- Draws one side of a robot's lower lip down and forward by about 6 mm, and lets it return.
- Datum: its 3 mm shaft, which runs sideways in the jaw. The jaw leaves a slot 3.6 mm wide.
- Skin: a firm socket, 7 mm across, about 20 mm ahead of the shaft and 15 mm above it. It snaps over a barbed stud, 2.4 mm at the neck and 3.6 mm at the barb.
- Gum and teeth: they begin 11 mm above the shaft and reach about 13 mm ahead of it.
- Tendon: 0.6 mm strand with a 2.5 mm ferrule, 12 mm behind the shaft, pulling straight up with 5 N in use and 20 N at stall, both after the return spring has taken its 3 N.
- Return spring: 4.2 mm outside, 3.4 mm inside, round the tendon and above the lever; 10 mm long as fitted, 3 N.
- 120 a year, for left and right alike.

A straight arm from shaft to lip would run through the gum. The lever therefore goes forward first, stays low to a knee 6 mm above the shaft, and then rises in front of the teeth to its stud.

It is 3 mm thick, for 0.3 mm of play on each side of its slot. The stud lies in the lever's own plane, so one piece serves both sides. Behind the shaft a round pad holds the ferrule in its lower face. A 3 mm spigot on the upper face keeps the spring in place.

At stall, 20 N on 12 mm gives about 10 N at the stud, 25 mm from the shaft. The 3.6 mm deep arm then sees some 30 MPa near its hub. PA12 takes that for a moment, and daily use is a quarter of it.

The part is sintered, then its bore is reamed to 3.04 mm, since play there would show at the lip.

CAD program (FreeCAD, mm):

```python
"""Lower lip lever, drawn where it sits in the robot: the shaft's axis runs along x at y = -69, z = 302, the lever's middle plane is x = 12, the face looks toward -y, and z is up."""

import FreeCAD as App
import Part
from FreeCAD import Vector

SHAFT_FIT = 3.04
TENDON_HOLE = 1.2
TAIL_T = 4
SPIGOT = (3, 1)
FERRULE, FERRULE_SEAT = (2.5, 3), (2.6, 1)  # across, and long or deep
RETURN_SPRING = (4.2, 0.4, 10)
LOWER_TAIL = 12
LOWER_PIVOT = (-69, 302)
SEAT_Y = -89  # the face of the skin's socket for a lever's stud
SOCKET_D, STUD_D, BARB_D, STUD_L = 7, 2.4, 3.6, 2.8


def rod(d, start, end):
    start, end = Vector(*start), Vector(*end)
    return Part.makeCylinder(d / 2, (end - start).Length, start, end - start)


def barb(x, y, z):
    """A lever's stud."""
    r, wide, out = STUD_D / 2, BARB_D / 2, Vector(0, -1, 0)
    return [
        rod(STUD_D, (x, y + 1, z), (x, y - 1.3, z)),
        Part.makeCone(r, wide, 0.3, Vector(x, y - 1.3, z), out),
        rod(BARB_D, (x, y - 1.6, z), (x, y - 2.1, z)),
        Part.makeCone(wide, 1, STUD_L - 2.1, Vector(x, y - 2.1, z), out),
    ]


def bar(points, width, x0, x1):
    """A flat bar from x0 to x1 with round ends, along points (y, z)."""
    links = [rod(width, (x0, *p), (x1, *p)) for p in points]
    for a, b in zip(points, points[1:]):
        a, b = Vector(x0, *a), Vector(x0, *b)
        side = Vector(1, 0, 0).cross(b - a).normalize() * (width / 2)
        outline = Part.makePolygon([a - side, b - side, b + side, a + side, a - side])
        links.append(Part.Face(outline).extrude(Vector(x1 - x0, 0, 0)))
    return links


def cross_bore(d, at, x0, x1):
    """A pivot's bore, with a lead-in at each end."""
    r = d / 2
    return [
        rod(d, (x0 - 1, *at), (x1 + 1, *at)),
        Part.makeCone(r + 0.3, r, 0.3, Vector(x0, *at), Vector(1, 0, 0)),
        Part.makeCone(r, r + 0.3, 0.3, Vector(x1 - 0.3, *at), Vector(1, 0, 0)),
    ]


def stud(x, z, pad_d=SOCKET_D):
    """The pad that lies against a socket of the skin, and the stud that snaps into it."""
    y = SEAT_Y
    return [rod(pad_d, (x, y + 0.1, z), (x, y + 3.1, z)), *barb(x, y, z)]


LOWER_T = 3


def on_tendon(tendon, d, start, end):
    """A rod along the tendon, which pulls along z from its place in the lever's tail."""
    x, y, z = tendon
    return rod(d, (x, y, z + start), (x, y, z + end))


def ferrule_seat(tendon):
    return [
        on_tendon(tendon, TENDON_HOLE, -TAIL_T, TAIL_T),
        on_tendon(tendon, FERRULE_SEAT[0], -TAIL_T / 2 - FERRULE[1], FERRULE_SEAT[1] - TAIL_T / 2),
    ]


def tail_seat(tendon):
    """The tendon's ferrule sits in one face of this pad. A return spring stands on the other, round a spigot."""
    return [
        on_tendon(tendon, RETURN_SPRING[0], -TAIL_T / 2, TAIL_T / 2),
        on_tendon(tendon, SPIGOT[0], 0, TAIL_T / 2 + SPIGOT[1]),
    ]


sizes = (12, 12, 317)
pivot = LOWER_PIVOT
thick = LOWER_T
knee = 308

hub_x, x, z = sizes
y, x0, x1 = SEAT_Y + 2.4, hub_x - thick / 2, hub_x + thick / 2
tendon = (hub_x, pivot[0] + LOWER_TAIL, pivot[1])

hub = rod(7.4, (x0, *pivot), (x1, *pivot))
arms = bar([tendon[1:], pivot, (y + 1, knee), (y, z)], 3.6, x0, x1)
lever = hub.multiFuse([*arms, *stud(x, z), *tail_seat(tendon)]).removeSplitter()
for tool in [*ferrule_seat(tendon), *cross_bore(SHAFT_FIT, pivot, x0, x1)]:
    lever = lever.cut(tool)

result = lever.removeSplitter()
Part.show(result)
```
